Each UV-C lamp of a bed robot lies in an open half-well of the housing. Your piece closes the other half, holds the lamp, and throws its stray light back out through the window.

Measure from the middle of the lamp's axis. The tube is 6 mm thick, 86 mm long and weighs 3 g. A soft cushion 8 mm thick covers each end, from 36 to 45 mm out, and the lead leaves through a 2.8 mm boot. The half-well's rim lies in the plane of the axis; inside it is 8.6 mm wide and 90.4 mm long. In the same plane are two posts for 2 mm screws, 22 mm to each side of the middle and 11.5 mm off the axis. On that side a wheel arch comes within 5.7 mm of the axis, from 38 mm outward.

The leads carry about 1,000 V. Air may be at 60 °C, with the lamp's 2 W on top. 200,000 a year.

Heat rules out the cheaper ABS, so this is moulded polycarbonate. It is a half-round trough, 4.3 mm in radius inside, with a 1.2 mm wall and its rim on the lamp's axis, so it draws straight off the core.

A narrow saddle near each end, 43.1 mm out and 3.85 mm in radius, squeezes the 8 mm cushion by 0.15 mm. That holds the lamp without touching the glass. Half-round notches of 1.5 mm radius let the boots out.

The mirror is aluminium lacquer, sprayed through a mask onto the inside only. It stops at 35 mm, 8 mm short of where the wires leave the glass, because of the high voltage.

Two ears, 7.4 mm wide and 1.4 mm thick, reach the screws, and a pair of gussets stiffens each. The trough is 5.5 mm in radius outside and tapers to 5.1 at its ends, which adds clearance to the wheel arch.

The part in FreeCAD (millimetres):

```python
"""Reflector. A trough along x, its rim on z = 0 through the lamp's axis. Its ends taper, to clear the wheel arches."""

import FreeCAD as App
import Part
from FreeCAD import Vector

THIN = 1.2  # inner walls and ribs
CLEAR = 2.2
EAR_R, EAR_T = 2.6, 1.4
CUSHION_X = 36
TROUGH_L, TROUGH_R, SADDLE_X, SADDLE_R, LEAD_R = 90.4, 4.3, 43.1, 3.85, 1.5  # inside of the lamp wells
LAMP_EAR_X, LAMP_EAR_Y, LAMP_EAR_W, GUSSET = 22, 11.5, 7.4, (1.2, 4.4)


def turned(points, angle=360):
    """Revolves a profile of straight lines."""
    corners = [Vector(x, r, 0) for x, r in points]
    profile = Part.Face(Part.makePolygon(corners + corners[:1]))
    return profile.revolve(Vector(0, 0, 0), Vector(1, 0, 0), angle)


def holes(places, z0, z1, d):
    return [Part.makeCylinder(d / 2, abs(z1 - z0), Vector(x, y, min(z0, z1))) for x, y in places]


end, outer = TROUGH_L / 2, TROUGH_R + THIN
inside = [(end, LEAD_R), (end - 0.1, TROUGH_R), (SADDLE_X + 0.55, TROUGH_R), (SADDLE_X + 0.45, SADDLE_R), (SADDLE_X - 0.45, SADDLE_R), (SADDLE_X - 0.55, TROUGH_R)]
half = [(CUSHION_X + 4, outer), (end + THIN - 0.2, outer - 0.4), (end + THIN, LEAD_R), *inside]
ears, (thick, high) = [(-LAMP_EAR_X, LAMP_EAR_Y), (LAMP_EAR_X, LAMP_EAR_Y)], GUSSET

lugs = []
for x, y in ears:
    ear = Part.makeBox(LAMP_EAR_W, y + EAR_R, EAR_T, Vector(x - LAMP_EAR_W / 2, 0, 0))
    corners = [e for e in ear.Edges
               if abs(e.CenterOfMass.y - (y + EAR_R)) < 0.01 and abs(e.CenterOfMass.z - EAR_T / 2) < 0.01]
    lugs.append(ear.makeFillet(1.5, corners))
    for side in (-1, 1):
        x0 = x + side * (LAMP_EAR_W - thick) / 2 - thick / 2
        points = [(2, EAR_T), (LAMP_EAR_Y + 1, EAR_T), (3, high), (2, EAR_T)]
        gusset = Part.Face(Part.makePolygon([Vector(x0, py, pz) for py, pz in points]))
        lugs.append(gusset.extrude(Vector(thick, 0, 0)))

bore = Part.makeCylinder(TROUGH_R + THIN / 2, TROUGH_L, Vector(-end, 0, 0), Vector(1, 0, 0))
lugs = lugs[0].multiFuse(lugs[1:]).removeSplitter().cut(bore)

trough = turned([*half, *[(-x, r) for x, r in half[::-1]]], 180)
reflector = trough.fuse(lugs).removeSplitter()
for hole in holes(ears, 0, EAR_T, CLEAR):
    reflector = reflector.cut(hole)

result = reflector.removeSplitter()
Part.show(result)
```
